Design the top plate of a two-level teaching robot. It carries the controller, the ports and a pan servo with the sonar head on it. Datum: the robot's centre, x forward, y left; mm.
- Stands on M3 standoffs at (±43, ±39), 4 mm above the wheels' tops.
- Servo: case 22.4 x 11.8 centred at (48.3, 0), hanging below; ears on top with M2 holes 27.6 apart along x. It goes in from above with plug and lead first.
- Two ribbon headers, 8.9 x 20.3, at (-46.2, ±21). Their ribbons drop behind the plate at x -53.8 and -56.2.
- USB socket, mouth at x -54.5, facing back.
- Upright switch board below: a tab 1.6 x 4 (along y) at (-35.25, -40.5) needs side support.
- Plug-in module on socket strips: six-way at (14.9, -41.5), twelve-way at (-15.9, -42.8).
- 60 g shock. Width at most 145. Yearly need: 3,000.

Controller and ports need a circuit board anyway, and at 1.6 mm FR4 it can also carry the servo and head. It is etched, then routed to a 130 mm disc.

The rear is cut straight at x -51.5. The ribbons can then drop behind it, the USB mouth stands 3 mm clear for its plug, and the headers still have 0.85 mm of board behind them. A slanted cut takes off each rear quarter.

The servo's window is 23.4 x 12.8 mm, 0.5 mm larger than the case on every side, so the servo can go in tilted after its lead. The price is a strip of only 1.0 mm between window and screw hole. The ears spread the clamping over it, but it is the plate's weakest spot.

The tab's slot is 1.9 mm wide, so the switch board can lean only 0.15 mm either way before the deck holds it.

The model, in FreeCAD:

```python
"""Upper deck."""

import math

import FreeCAD as App
import Part
from FreeCAD import Vector

SIDES = (-1, 1)  # right, left
M2_HOLE = 2.2
BOARD, DECK_D, ROUTER_R = 1.6, 130, 1
STANDOFF_X = 43
STANDOFF_Y = 39
M3_HOLE = 3.2
REAR_EDGE_X, RELIEF_ANGLE, RELIEF_R = -51.5, 113, 57  # straight rear edge; the slanted cuts lie RELIEF_R from the centre and face RELIEF_ANGLE degrees from the front
SPARE_D, SPARE_HOLES = 5, [(26.7, 52.5), (33.8, 49)]
BRACKET_D, BRACKET_AT = 2.6, (38.7, 12)  # plated holes beside the servo
STANDOFFS = [(a * STANDOFF_X, s * STANDOFF_Y) for a in (1, -1) for s in SIDES]
PAN_X = 43
SERVO_L = 22.4
SERVO_W = 11.8
SERVO_AXIS = 5.9
SERVO_HOLES = 27.6
SERVO_PLAY = 0.5
SERVO_MID = SERVO_L / 2 - SERVO_AXIS
SERVO_SCREWS = [(PAN_X + SERVO_MID + s * SERVO_HOLES / 2, 0) for s in SIDES]
TONGUE_PLAY = 0.3
PITCH = 2.54
BAR = 2.5
UPPER_BOX_X = -46.2
BOX_Y = 21
USB_X = -38.5
USB_W = 12
PH_PITCH = 2
LDR_AT = (57.5, 15)
MODULE_AT = (-0.5, -41.5)
MODULE_ROWS_X = 15.4  # either side of its middle
SWITCH_SOCKET_AT = (-33.2, -46.8)
SWITCH_BOARD_W = 16.6
SWITCH_TAB_W = 4  # a tab in the upper deck takes the thumb's force off the board's pins
SWITCH_TAB_AT = (SWITCH_SOCKET_AT[0] - (BAR + BOARD) / 2, SWITCH_SOCKET_AT[1] + (SWITCH_BOARD_W - SWITCH_TAB_W) / 2)


def row(ways, pitch=PITCH, hole=1.0):
    """Pins along y, pin 1 at +y: x, y and the hole in the board."""
    return [(0, ((ways - 1) / 2 - k) * pitch, hole) for k in range(ways)]


def on_top(x, y, turn=0):
    return App.Placement(Vector(x, y, BOARD), App.Rotation(Vector(0, 0, 1), turn))


def under(x, y, turn=0):
    return App.Placement(Vector(x, y, 0), App.Rotation(Vector(1, 0, 0), 180) * App.Rotation(Vector(0, 0, 1), turn))


BOX_PINS = [(s * PITCH / 2, y, hole) for _, y, hole in row(5) for s in SIDES]
USB_PINS = [(-1.5, -1.25, 0.9), (-1.5, 1.25, 0.9), (-3.5, 1.25, 0.9), (-3.5, -1.25, 0.9)]
USB_LEGS = [(-6.2, s * (USB_W / 2 - 0.15), 2.3) for s in SIDES]
PH3_PINS = row(3, PH_PITCH, 0.8)
PH4_PINS = row(4, PH_PITCH, 0.8)
LDR_PINS = row(2, 3.4, 0.8)
UPPER_PARTS = {
    "J1": (BOX_PINS, on_top(UPPER_BOX_X, -BOX_Y)),  # right ribbon
    "J2": (BOX_PINS, on_top(UPPER_BOX_X, BOX_Y)),  # left ribbon
    "J3": (USB_PINS + USB_LEGS, on_top(USB_X, 0)),
    "J4": (row(6), on_top(MODULE_AT[0] + MODULE_ROWS_X, MODULE_AT[1])),
    "J5": (row(12), on_top(MODULE_AT[0] - MODULE_ROWS_X, MODULE_AT[1] - PITCH / 2)),
    "J6": (row(4), on_top(-27.8, 23)),  # serial port
    "J7": (PH4_PINS, on_top(-27, 36.5)),  # sensor port
    "J8": (PH4_PINS, on_top(16, 27, -45)),  # sonar
    "J9": (PH3_PINS, under(28, 27, 90)),  # servo
    **{f"R{k + 21}": (LDR_PINS, on_top(LDR_AT[0], s * LDR_AT[1])) for k, s in enumerate(SIDES)},
    "Y1": ([], on_top(1, 16.5)),
    "Y2": ([], on_top(-28.5, 7.5)),
}


def pin_holes(parts):
    """Every hole that the leaded parts of a board need: x, y, diameter."""
    return [((p := seat.multVec(Vector(x, y, 0))).x, p.y, d) for pins, seat in parts.values() for x, y, d in pins]


def rounded_box(length, width, radius, x, y):
    """As thick as the board, with its middle at x, y."""
    box = Part.makeBox(length, width, BOARD, Vector(x - length / 2, y - width / 2, 0))
    return box.makeFillet(radius, [e for e in box.Edges if e.BoundBox.ZLength > BOARD / 2])


def tongue_slot(wide, x, y):
    """For a tongue of board that lies along y, with room for the router at its ends."""
    return rounded_box(BOARD + TONGUE_PLAY, wide + TONGUE_PLAY + 1, 0.5, x, y)


def line(start, end):
    return Part.LineSegment(start, end).toShape()


def arc(centre, start, end):
    """The short way round from start to end."""
    middle = (start - centre) + (end - centre)
    middle.normalize()
    return Part.Arc(start, centre + middle * (start - centre).Length, end).toShape()


def in_relief(x, y):
    """A point given along and across the direction that the left slanted cut faces."""
    return App.Rotation(Vector(0, 0, 1), RELIEF_ANGLE).multVec(Vector(x, y, 0))


def outline():
    deck_r = DECK_D / 2
    inner_r = deck_r - ROUTER_R  # centres of the roundings that touch the rim
    to_rim = deck_r / inner_r

    # left side, from the front to the rear: centre, start and end of each rounded corner
    step_x = math.sqrt(inner_r**2 - ROUTER_R**2)
    step = in_relief(step_x, -ROUTER_R)
    slant_y = math.sqrt(inner_r**2 - (RELIEF_R - ROUTER_R) ** 2)
    slant = in_relief(RELIEF_R - ROUTER_R, slant_y)
    rear_x = REAR_EDGE_X + ROUTER_R
    rear = Vector(rear_x, math.sqrt(inner_r**2 - rear_x**2), 0)
    corners = [
        (step, step * to_rim, in_relief(step_x, 0)),
        (in_relief(RELIEF_R + ROUTER_R, ROUTER_R), in_relief(RELIEF_R + ROUTER_R, 0), in_relief(RELIEF_R, ROUTER_R)),
        (slant, in_relief(RELIEF_R, slant_y), slant * to_rim),
        (rear, rear * to_rim, Vector(REAR_EDGE_X, rear.y, 0)),
    ]

    flanks, front_ends, rear_ends = [], [], []
    for side in SIDES:
        a, b, c, d = [[Vector(p.x, side * p.y, 0) for p in corner] for corner in corners]
        flanks.append([
            arc(*a),
            line(a[2], b[1]),
            arc(*b),
            line(b[2], c[1]),
            arc(*c),
            arc(Vector(0, 0, 0), c[2], d[1]),
            arc(*d),
        ])
        front_ends.append(a[1])
        rear_ends.append(d[2])
    right, left = flanks
    front_edge = Part.Arc(front_ends[0], Vector(deck_r, 0, 0), front_ends[1]).toShape()
    rear_edge = line(rear_ends[1], rear_ends[0])
    return Part.Face(Part.Wire([front_edge] + left + [rear_edge] + right[::-1]))


deck = outline().extrude(Vector(0, 0, BOARD))
slots = [
    rounded_box(SERVO_L + 2 * SERVO_PLAY, SERVO_W + 2 * SERVO_PLAY, ROUTER_R, PAN_X + SERVO_MID, 0),
    tongue_slot(SWITCH_TAB_W, *SWITCH_TAB_AT),
]
holes = [(x, y, M3_HOLE) for x, y in STANDOFFS] + [(x, y, M2_HOLE) for x, y in SERVO_SCREWS]
holes += [(x, s * y, SPARE_D) for x, y in SPARE_HOLES for s in SIDES] + [(BRACKET_AT[0], s * BRACKET_AT[1], BRACKET_D) for s in SIDES]
drills = [Part.makeCylinder(d / 2, BOARD + 2, Vector(x, y, -1)) for x, y, d in holes + pin_holes(UPPER_PARTS)]

result = deck.cut(slots + drills)
Part.show(result)
```
